An end block closes each end of a laser's pump chamber and leads deionised water, at up to 2.3 bar, into two glass tubes of 14 mm outside diameter. A 1 mm silicone gasket lies between block and chamber; besides the openings for the tubes it has four 2.5 mm holes, 5 and 16 mm to either side of the face's middle, through which water also floods the chamber's 42 mm bore. Taking the laser rod's axis as datum, the lamp's axis lies 16 mm above it, and the chamber's face is 56 mm wide and 66 mm high, centred 8 mm above the datum, with four M4 threads at 42 x 52 mm. A 10 mm rod holder and a 10 mm lamp pass out through the block and are sealed by O-rings of 10 x 2 mm under a flat outer plate; the water comes from one side by an M10 x 1 elbow with 8 mm of thread. Production needs 400 a year.

Deionised water attacks brass and bare aluminium, so the block is milled from stainless steel and passivated. It matches the chamber's 56 x 66 mm face and is 20 mm thick.

A round pocket, 36 mm wide and 14 mm deep, covers both tube ends and the gasket's four small holes, and feeds them together. The M10 x 1 port enters it from the side, 8 mm from the inner face, so its whole bore opens into the pocket.

The remaining 6 mm wall has two 10.2 mm holes. From outside, each is opened to 13.2 mm, 2.7 mm deep. That leaves 1.6 mm for a 2 mm cord, a squeeze of 20%, and 2.8 mm of metal between the two recesses. The chamber's flooded 42 mm bore is wider than the pocket, so water pressure pushes the block off with up to 0.23 x 1,385 = 319 N, or 80 N for each M4 screw.

CAD program (CadQuery, mm):

```python
"""End block, lying on its inner face at z = 0: z runs outward along the rod's axis, and the brief's "above" is +y."""

import cadquery as cq


def grid(dx, dy, x=0, y=0):
    """The corners of a dx by dy rectangle about (x, y)."""
    return [(x + i * dx / 2, y + j * dy / 2) for i in (-1, 1) for j in (-1, 1)]


CLEAR = {2.5: 2.9, 3: 3.4, 4: 4.5, 5: 5.5, 6: 6.6, 8: 9, 10: 11, 12: 13.5}  # ISO 273 medium
CHAMBER_W = 56
CHAMBER_H = 66
LAMP_Z = 16
CAVITY_Z = LAMP_Z / 2
CHAMBER_HOLES = grid(42, 52, 0, CAVITY_Z)
END_BLOCK_T = 20
PLENUM_D = 36
PORT_X = 8
LAMP_D = 10
SEAL_CORD = 2
SEAL_DEPTH = 2.7
ROD_AND_LAMP = [(0, 0), (0, LAMP_Z)]

plenum = (
    cq.Workplane("XY", origin=(0, CAVITY_Z, 0))
    .circle(PLENUM_D / 2)
    .extrude(END_BLOCK_T - 6)
)
water_port = (
    cq.Workplane("YZ", origin=(CHAMBER_W / 2, CAVITY_Z, PORT_X))
    .circle(10 / 2)
    .extrude(-CHAMBER_W / 2)
)  # M10 x 1

block = (
    cq.Workplane("XY", origin=(0, CAVITY_Z, 0))
    .box(CHAMBER_W, CHAMBER_H, END_BLOCK_T, centered=(True, True, False))
    .edges("|Z")
    .fillet(2)
    .faces(">Z")
    .workplane(origin=(0, 0, 0))
    .pushPoints(CHAMBER_HOLES)
    .hole(CLEAR[4])
    .cut(plenum)
    .faces(">Z")
    .workplane(origin=(0, 0, 0))
    .pushPoints(ROD_AND_LAMP)
    .cboreHole(LAMP_D + 0.2, LAMP_D + 1.6 * SEAL_CORD, SEAL_DEPTH)
    .cut(water_port)
)

result = block
```
